Please design the middle body of a 750 W servo motor. It holds the stator, carries its heat away and joins two end brackets 85 mm apart. Positions are from the axis, seen from the front with y up, and back from the front end.

- Stator: 72.09 ± 0.045 mm steel, from 11 to 65 mm, pushed in from the front. Its key is 3 mm wide and 1 mm high, at 210°.
- Bracket spigots: front 71.94 mm, 2.5 mm long; rear 70.94 mm, 2 mm long.
- Four M4 screws run through at (21, 35.5) and its quarter turns. A 3 mm dowel enters each end by 3 mm at (14, -37).
- M6 mounting bolts with 10 mm heads pass outside at (±31.8, ±31.8).
- The power grommet needs a 12 x 10 mm opening in the top, at the rear end.
- An M3 earth screw goes into the top at x = -20, 75.5 mm back.

Torque is 7.16 N m and the body reaches 101 °C. Stay within 80 mm square. 20,000 a year.

The section hardly changes over 85 mm, so I extrude it in 6063-T6, which also conducts heat well. The key groove, 3.4 mm wide and 1.4 mm deep, and the four 4.5 mm screw holes come with the profile.

The corners are cut back to 25 mm from the centre lines with a 7 mm inner radius. That clears the bolt heads and leaves 2.25 mm of wall round the bore.

The bore is 72 JS7, so the stator is 0.03 to 0.15 mm tight. Warming the housing to 140 °C opens it by 23 × 10⁻⁶ × 120 × 72 = 0.2 mm for assembly. At 101 °C the loosest pairs come free, and the key then carries 7.16 / 0.036 = 199 N. Alone it would let the stator rock by the groove's 0.4 mm of play and slide forward, so the stator is also bonded in with retaining compound. The torque puts only 199 / (π × 72 × 54) = 0.016 MPa of shear on the bond.

Behind 65 mm the bore drops to 71 mm. This makes the stator's stop and fits the rear spigot. The dowel holes are 3.2 mm, because the spigots do the centring.

The part in FreeCAD (millimetres):

```python
"""Housing. Z = 0 is the motor's mounting face, 15 mm ahead of the housing's front end, and Z runs forward."""

import math
import FreeCAD as App
import Part
from FreeCAD import Vector

FRAME = 80
RELIEF, RELIEF_R, EDGE_R = 25, 7, 1.5  # the corner reliefs clear the mounting bolts
NOTCH_U, NOTCH_V = 21, 35.5  # screw places beside the reliefs
Z_HOUSING_FRONT = -15
Z_HOUSING_REAR = -100
LEAD_IN = 0.5
M3 = 3
M4_CLEAR = 4.5
M3_DRILL = 2.5
TAP_RUN_OUT = 1.5
DOWEL_HOLE_DEPTH = 4
DOWEL_AT = (14, -37)
DOWEL_SLIP = 3.2
DOWEL_RUN_OUT = 0.6
STATOR_D, REAR_BORE_D = 72, 71
OUTLET_W, OUTLET_L, OUTLET_R = 12, 10, 3.5  # notch under the power grommet
Z_EARTH, EARTH_U, EARTH_TAP_DEPTH = -90.5, -20, 6
LAMINATION_R = 0.5
Z_STACK = -80
YOKE_KEY_W, YOKE_KEY_H, YOKE_KEY_PLAY, YOKE_KEY_ANGLE = 3, 1, 0.4, 210  # clocks the stator and takes its torque, hot or cold

X_AXIS, Z_AXIS = Vector(1, 0, 0), Vector(0, 0, 1)
LENGTH = Z_HOUSING_FRONT - Z_HOUSING_REAR


def polar(radius, angle):
    return (radius * math.cos(math.radians(angle)), radius * math.sin(math.radians(angle)))


def turned(point, angle):
    c, s = polar(1, angle)
    return (point[0] * c - point[1] * s, point[0] * s + point[1] * c)


def quartered(point):
    return [turned(point, angle) for angle in range(0, 360, 90)]


BODY_SCREWS = quartered((NOTCH_U, NOTCH_V))


def placed(shape, position, axis=Z_AXIS, angle=0):
    return shape.transformed(App.Placement(Vector(*position), App.Rotation(axis, angle)).toMatrix())


def revolved(points):
    """A closed (radius, z) outline, revolved about Z."""
    outline = Part.makePolygon([Vector(r, 0, z) for r, z in points + points[:1]])
    return Part.Face(outline).revolve(Vector(0, 0, 0), Z_AXIS, 360)


def rounded_block(length, width, height, radius):
    """A block centred on Z and standing on the origin, with its upright edges rounded."""
    block = Part.makeBox(length, width, height, Vector(-length / 2, -width / 2, 0))
    upright = [e for e in block.Edges if e.BoundBox.ZLength > height / 2]
    return block.makeFillet(radius, upright)


def frame_outline():
    """The square with its corner reliefs."""
    side = FRAME / 2
    flat = RELIEF - EDGE_R  # where the straight side ends
    centre = RELIEF + RELIEF_R
    mid = centre - RELIEF_R * math.sqrt(0.5)
    bulge = EDGE_R * math.sqrt(0.5)
    quarter = [
        [(side, -flat), (side, flat)],
        [(side, flat), (side - EDGE_R + bulge, flat + bulge), (side - EDGE_R, RELIEF)],
        [(side - EDGE_R, RELIEF), (centre, RELIEF)],
        [(centre, RELIEF), (mid, mid), (RELIEF, centre)],
        [(RELIEF, centre), (RELIEF, side - EDGE_R)],
        [(RELIEF, side - EDGE_R), (flat + bulge, side - EDGE_R + bulge), (flat, side)],
    ]
    edges = []
    for angle in range(0, 360, 90):
        for points in quarter:
            ends = [Vector(*turned(point, angle), 0) for point in points]
            curve = Part.Arc(*ends) if len(ends) == 3 else Part.LineSegment(*ends)
            edges.append(curve.toShape())
    return Part.Face(Part.Wire(edges))


def blind_hole(diameter, depth, drill, run_out=TAP_RUN_OUT):
    """A tapped, reamed or only drilled hole down from the origin, with the drill's run-out and point."""
    step = [(diameter / 2, -depth), (drill / 2, -depth)] if diameter > drill else []
    return revolved([(0, 0), (diameter / 2, 0), *step, (drill / 2, -depth - run_out), (0, -depth - run_out - 0.3 * drill)])


def yoke_key(play=0):
    """The yoke's key or, with play, the groove that is extruded for it."""
    key = rounded_block(2 * (YOKE_KEY_H + play), YOKE_KEY_W + play, LENGTH, LAMINATION_R + play / 2)
    return placed(key, (*polar(STATOR_D / 2, YOKE_KEY_ANGLE), Z_HOUSING_REAR), Z_AXIS, YOKE_KEY_ANGLE)


bore, rear = STATOR_D / 2, REAR_BORE_D / 2

housing = placed(frame_outline(), (0, 0, Z_HOUSING_REAR)).extrude(Vector(0, 0, LENGTH))
housing = housing.cut(yoke_key(YOKE_KEY_PLAY))
for x, y in BODY_SCREWS:
    housing = housing.cut(Part.makeCylinder(M4_CLEAR / 2, LENGTH, Vector(x, y, Z_HOUSING_REAR)))

housing = housing.cut(revolved([(0, Z_HOUSING_FRONT), (bore + LEAD_IN, Z_HOUSING_FRONT), (bore, Z_HOUSING_FRONT - LEAD_IN), (bore, Z_STACK), (rear, Z_STACK),
                                (rear, Z_HOUSING_REAR + LEAD_IN), (rear + LEAD_IN, Z_HOUSING_REAR), (0, Z_HOUSING_REAR)]))
housing = housing.removeSplitter()

outlet = rounded_block(OUTLET_W, 2 * OUTLET_L, FRAME / 2, OUTLET_R)
housing = housing.cut(placed(outlet, (0, 0, Z_HOUSING_REAR), X_AXIS, -90))

earth_hole = blind_hole(M3, EARTH_TAP_DEPTH, M3_DRILL)
housing = housing.cut(placed(earth_hole, (EARTH_U, FRAME / 2, Z_EARTH), X_AXIS, -90))

dowel_hole = blind_hole(DOWEL_SLIP, DOWEL_HOLE_DEPTH, DOWEL_SLIP, DOWEL_RUN_OUT)
housing = housing.cut(placed(dowel_hole, (*DOWEL_AT, Z_HOUSING_FRONT)))
housing = housing.cut(placed(dowel_hole, (*DOWEL_AT, Z_HOUSING_REAR), X_AXIS, 180))

result = housing.removeSplitter()
Part.show(result)
```
